Design the piece that lets a depth camera tilt by hand, 45 degrees up and down, between two fixed cheeks 46.6 mm apart. With the camera's middle as datum, the case is 42 x 42 mm and 23 mm deep. Left and right are as seen from in front of the camera. It has two M3 holes in the back, 10 mm above and below the middle and 5 mm deep, and a tripod socket in the middle of its left side. The tilt axis runs from side to side through the middle. On the left an 8 mm sleeve, clamped to the camera by a tripod screw, turns in the cheek. The right cheek has a 6 mm stub, 2 mm long, with a tongue 4 mm wide that points backward to 8.5 mm from the axis. A spring presses the camera to the left with 25 N. The case may reach 63 °C. One per robot, 100 a year.

A U-shaped bracket does it: a back plate, 4 mm thick and 28 mm high, and two arms 2 mm thick. At 63 °C it has to be PETG. It is printed on its back and solid under the screws, so that they don't crush it. M3 x 8 screws then reach 4 mm into the camera's 5 mm holes.

The arms leave 0.3 mm beside the case on the right only. On the left the arm lies on the case, so the spring draws camera, arm and cheek together and rubs at every tilt.

The left arm has an 8.4 mm bore for the sleeve. The right arm has a seat that opens to the back, so the camera slides on to the stub from the front. The opening's flanks spread at 45 degrees to each side, and meet the stub's tongue at both ends of the tilt. The stops therefore cost no extra part.

The model, in build123d:

```python
"""Camera cradle. About the camera's middle: it looks along -y. The wave washer draws camera and left arm against the left cheek; the play is on the right."""

import math
from build123d import *

UP = (Align.CENTER, Align.CENTER, Align.MIN)
PLAY, SLIDE = 0.2, 0.3  # a side round stub and sleeve; beside the case, on the right only
M3_CLEAR = 3.4
CAMERA_W = 42
CAMERA_D = 23
CAMERA_HOLE_PITCH = 20
TILT_LIMIT = 45
CRADLE_ARM, CRADLE_BACK, CRADLE_H, CRADLE_NOSE = 2, 4, 28, 8.5
STUB_D, STOP_W, STOP_L = 6, 4, 6.5
SLEEVE_D = 8


def polar(radius, angle):
    return radius * math.cos(math.radians(angle)), radius * math.sin(math.radians(angle))


back, left, right = CAMERA_D / 2, -CAMERA_W / 2, CAMERA_W / 2 + SLIDE
with BuildPart() as part:
    with Locations(((left + right) / 2, back + CRADLE_BACK / 2, 0)):
        Box(right - left + 2 * CRADLE_ARM, CRADLE_BACK, CRADLE_H)
    for sx, x in ((-1, left), (1, right)):
        with BuildSketch(Plane.YZ.offset(x)):
            Circle(CRADLE_NOSE)
            nose = polar(CRADLE_NOSE, 115)
            Polygon((nose[0], -nose[1]), (back, -CRADLE_H / 2), (back, CRADLE_H / 2), nose, align=None)
        extrude(amount=sx * CRADLE_ARM)
    with BuildSketch(Plane.YZ.offset(right)):  # slides on to the stub; its flanks meet the tongue at both ends of the tilt
        Circle(STUB_D / 2 + PLAY)
        apex = -STOP_W / 2 / math.sin(math.radians(TILT_LIMIT))
        flank = polar(STOP_L + STOP_W + 0.5, TILT_LIMIT)
        Polygon((apex, 0), (apex + flank[0], -flank[1]), (CAMERA_D, -flank[1]), (CAMERA_D, flank[1]), (apex + flank[0], flank[1]), align=None)
    extrude(amount=CRADLE_ARM, mode=Mode.SUBTRACT)
    with Locations(Location((left, 0, 0), (0, -90, 0))):
        Cylinder(SLEEVE_D / 2 + PLAY, CRADLE_ARM, align=UP, mode=Mode.SUBTRACT)
    with Locations(*[Location((0, back, s * CAMERA_HOLE_PITCH / 2), (-90, 0, 0)) for s in (-1, 1)]):
        Cylinder(M3_CLEAR / 2, CRADLE_BACK, align=UP, mode=Mode.SUBTRACT)

result = part.part
```
